When a metronome is carried, its swinging arm is parked upright and must not come loose. This part holds the arm's tip.

- The arm is a springy steel strip, 3.2 mm wide and 0.8 mm thick. Parked, it is bent back 7 mm and presses forward with about 0.2 N.
- The part sits in a plastic panel 2 mm thick, behind the arm, through a slot 4.6 mm wide and 3.7 mm high. It can be put in from the back.
- Measured from the panel's front face and the slot's upper edge, the parked strip's front face lies 8.1 mm forward and its end 1.3 mm down.
- The tip must not slide out sideways. A child must free it with one finger, by pressing it back less than 3 mm further.
- Dry rooms; 50,000 a year.

The arm pushes forward, so the part has to reach round in front of the tip and pull against the panel's back. A hook of bent strip does both. I take 0.4 mm stainless steel, cut and bent in a progressive die, with inside bend radii equal to the thickness.

The strip is 2.8 mm wide. Its 10 mm foot lies behind the panel, where the arm's force draws it tight; adhesive keeps it there.

At the front, two lips turn back to form a seat 3.6 mm wide, which leaves the arm 0.2 mm each side. They reach 1.3 mm behind the seat's face, more than the arm's 0.8 mm, so the tip can't slip past. To free it, a finger presses it back just over 1.3 mm and moves it aside.

Over the lips the hook measures 4.4 mm and it is 3.5 mm high, so it passes through the slot from behind.

CAD program (CadQuery, mm):

```python
"""Rod catch. The arm's tip is pressed back just over 8.3 mm, past the lips, and springs forward into the seat between them, where it stays bent back 7 mm; the foot lies behind the panel.

The origin is midway across, level with the hook's front face and its top: 8.5 mm forward of the panel's front face and 0.1 mm below the slot's upper edge. +Y is up, +Z forward.
"""

import cadquery as cq

WALL = 2
FLOOR_DEPTH = 15.5
CATCH_H = 3.5
CATCH_DEPTH = 7
CATCH_T = 0.4
CATCH_SEAT = 3.6
CATCH_LIP = 1.7
CATCH_FOOT = 10

CATCH_W, CATCH_REACH, LIP_H = CATCH_SEAT - 2 * CATCH_T, FLOOR_DEPTH + WALL + CATCH_T - CATCH_DEPTH, CATCH_H - 3 * CATCH_T

t, side = CATCH_T, CATCH_SEAT / 2
catch = (
    cq.Workplane("YZ")
    .workplane(offset=-CATCH_W / 2)
    .polyline([
        (-CATCH_H, 0), (0, 0), (0, -CATCH_REACH), (-CATCH_FOOT, -CATCH_REACH),
        (-CATCH_FOOT, t - CATCH_REACH), (-t, t - CATCH_REACH), (-t, -t), (-CATCH_H, -t),
    ])
    .close()
    .extrude(CATCH_W)
    .edges("|X").edges(">>Y[-2]").fillet(t)
    .edges("|X").edges(">>Y").fillet(2 * t)
)

# lips
lips = (
    cq.Workplane("XZ")
    .workplane(offset=CATCH_H - LIP_H)
    .polyline([
        (-side - t, -CATCH_LIP), (-side - t, 0), (side + t, 0), (side + t, -CATCH_LIP),
        (side, -CATCH_LIP), (side, -t), (-side, -t), (-side, -CATCH_LIP),
    ])
    .close()
    .extrude(LIP_H)
    .edges("|Y").edges(">>Z[-2]").fillet(t)
    .edges("|Y").edges(">>Z").fillet(2 * t)
)

result = catch.union(lips)
```
